Where each arm of a spraying drone leaves the hub, something must keep out water jets and dust to IP65. The arm there is a 60 x 40 mm rounded box with 7 mm corners and sides bowed by 0.5 mm; its outer end is a 33 mm round, free during assembly. Two plastic half shells, 2.4 mm thick, close round it from above and below. Their opening is 44 mm high and 64.4 mm wide at the parting. Because the walls lean by 2 degrees, they lie between 161.8 and 165 mm from the hub's centre. From 23 mm below the arm's axis, the lower shell's inside slopes inward at 45 degrees. The hub's plates end at 158 mm. Expect sun, crop chemicals and repeated opening for service. Yearly need: 12,000.

The seal has to follow a box-shaped arm and grip two shells that meet on it, so I mould a closed ring in EPDM, which stands sun and water. It stretches over no joint: it slides on from the arm's round end.

Its inside copies the arm's outline. Outside, a groove 3.4 mm wide, from 161.8 to 165.2 mm, takes the leaning shell wall. The rubber in the groove is 2.5 mm thick where the shells leave 2 mm above and below, so closing them squeezes it by 0.5 mm, or 20%. At the parting they leave 2.2 mm on each side, and the squeeze is 0.3 mm, or 12%.

The lips on both sides are 4 mm thick. They stand 2 mm past the opening's edge above and below, and 1.8 mm at the parting, which keeps the collar in place and makes a jet turn a corner. The inner lip starts at 159.5 mm, 1.5 mm clear of the plates. It reaches 24 mm below the arm's axis, where a square edge beside the groove would run up to 1 mm into the lower shell's slope. So that edge has a 1 mm bevel at 45 degrees, which lies along the slope and leaves 1 mm of flat lip behind the opening's edge. It is there above as well as below, so that the collar fits either way up. A loose core forms the inside in a compression mould.

The part in FreeCAD (millimetres):

```python
"""Root collar."""

import math
import FreeCAD as App
import Part
from FreeCAD import Vector

ROOT_W, ROOT_H, ROOT_CORNER, ROOT_BULGE = 60, 40, 7, 0.5
COLLAR_X, COLLAR_GROOVE, COLLAR_T, COLLAR_NECK, COLLAR_SQUEEZE = (159.5, 169), (161.8, 165.2), 4, 2, 0.5
COLLAR_BEVEL = 1  # the inner lip's edge lies along the lower shell's slope


def sin(angle):
    return math.sin(math.radians(angle))


def cos(angle):
    return math.cos(math.radians(angle))


def root_section(x, inset=0):
    """The root's outline at x, a rounded rectangle with bulged sides."""
    w, h, r = ROOT_W / 2 - inset, ROOT_H / 2 - inset, ROOT_CORNER - inset
    flat = w - ROOT_BULGE - r
    quarter = [(w, 0), (flat + r, h - r), (flat + r * cos(45), h - r + r * sin(45)), (flat, h), (0, h)]
    quarter = [Vector(x, y, z) for y, z in quarter]
    half = quarter + [Vector(x, -p.y, p.z) for p in quarter[-2::-1]]
    ring = half + [Vector(x, p.y, -p.z) for p in half[-2:0:-1]]
    edges = []
    for k in range(0, 16, 2):
        a, b, c = ring[k - 1], ring[k], ring[k + 1]
        curve = Part.LineSegment(a, c) if k % 8 == 4 else Part.Arc(a, b, c)
        edges.append(curve.toShape())
    return Part.Face(Part.Wire(edges))


rings = []
for start, end, thick in ((COLLAR_X[0], COLLAR_GROOVE[0], COLLAR_T), (*COLLAR_GROOVE, COLLAR_NECK + COLLAR_SQUEEZE), (COLLAR_GROOVE[1], COLLAR_X[1], COLLAR_T)):
    rings.append(root_section(start, -thick).extrude(Vector(end - start, 0, 0)))
collar = rings[0].multiFuse(rings[1:]).removeSplitter()
collar = collar.cut(root_section(COLLAR_X[0]).extrude(Vector(COLLAR_X[1] - COLLAR_X[0], 0, 0)))

# A square bar on its corner bevels the inner lip, above and below
for s in (1, -1):
    center = Vector(COLLAR_GROOVE[0], -ROOT_W, s * (ROOT_H / 2 + COLLAR_T + COLLAR_BEVEL))
    corners = [center + Vector(2 * COLLAR_BEVEL * x, 0, 2 * COLLAR_BEVEL * z) for x, z in ((1, 0), (0, 1), (-1, 0), (0, -1), (1, 0))]
    bar = Part.Face(Part.makePolygon(corners)).extrude(Vector(0, 2 * ROOT_W, 0))
    collar = collar.cut(bar)

result = collar.removeSplitter()
Part.show(result)
```
